- Needed: 120 a year, one for the outer side of each desk pedestal.
- Job: the bottom member of a visible frame that holds a thin panel and stands on the pedestal's floor.
- Datum: middle of its lower edge.
- Ends: two upright stiles, 19 mm thick, with facing edges 540 mm apart. Each has a groove 6.2 wide and 9 deep, centred in its thickness and running its full height.
- Above: a 6 mm panel in the frame's middle plane. Its lower edge is at 59.5 mm, and it runs 8.5 mm into both stiles.
- Below: a flat plywood floor, 19 mm thick, on which the frame must be placed exactly.
- Load: up to 900 N from the desktop, spread along the 676 mm frame.
- Look: dark-stained, visible grain, in a heated room.

The rail is seen, so it is solid oak with its grain lengthwise, 19 thick, 68 high and 540 between shoulders. The floor supports it all along, so 900 N causes no bending worth a deeper section.

The stiles' grooves already run full height, so I use them for the joint. Stub tenons 6 thick and 8.5 long are cut on the router and need no separate mortises.

The panel groove, 6.2 wide and 9 deep, runs out through both tenons. That takes 9 mm off their height and lets the panel's corners pass into the stiles.

Two 8 mm dowel holes, 19 deep, enter the lower edge at 220 mm either side of the middle. They place the frame on the floor without a visible fixing.

The model, in FreeCAD:

```python
"""Lower side rail."""

import FreeCAD as App
import Part
from FreeCAD import Vector

T = 19  # 3/4 in: frames, tops and thick plywood
PLY = 6  # panels, backs and drawer bottoms
FIT = 0.2  # room in grooves, housings and mortises
RUN = 0.5
GROOVE = 9
STUB = GROOVE - RUN
DOWEL_D = 8
DOWEL_L = 30
DOWEL_IN = 12
FRONT = -333
BACK = 343
DEPTH = BACK - FRONT
STILE = 68
SIDE_RAIL_L = DEPTH - 2 * STILE
CASE_DOWELS = (-220, 220)


def frame_rail(length, height):
    """A rail with stub tenons, and a groove in the edge at this height."""
    full = length + 2 * STUB
    rail = Part.makeBox(T, length, height, Vector(-T / 2, -length / 2, 0))
    tenons = Part.makeBox(PLY, full, height, Vector(-PLY / 2, -full / 2, 0))
    groove = Part.makeBox(
        PLY + FIT, full, 2 * GROOVE, Vector(-(PLY + FIT) / 2, -full / 2, height - GROOVE)
    )
    return rail.fuse(tenons).cut(groove)


holes = [
    Part.makeCylinder(DOWEL_D / 2, DOWEL_L - DOWEL_IN + 1, Vector(0, y, 0))
    for y in CASE_DOWELS
]
result = frame_rail(SIDE_RAIL_L, STILE).cut(holes).removeSplitter()
Part.show(result)
```
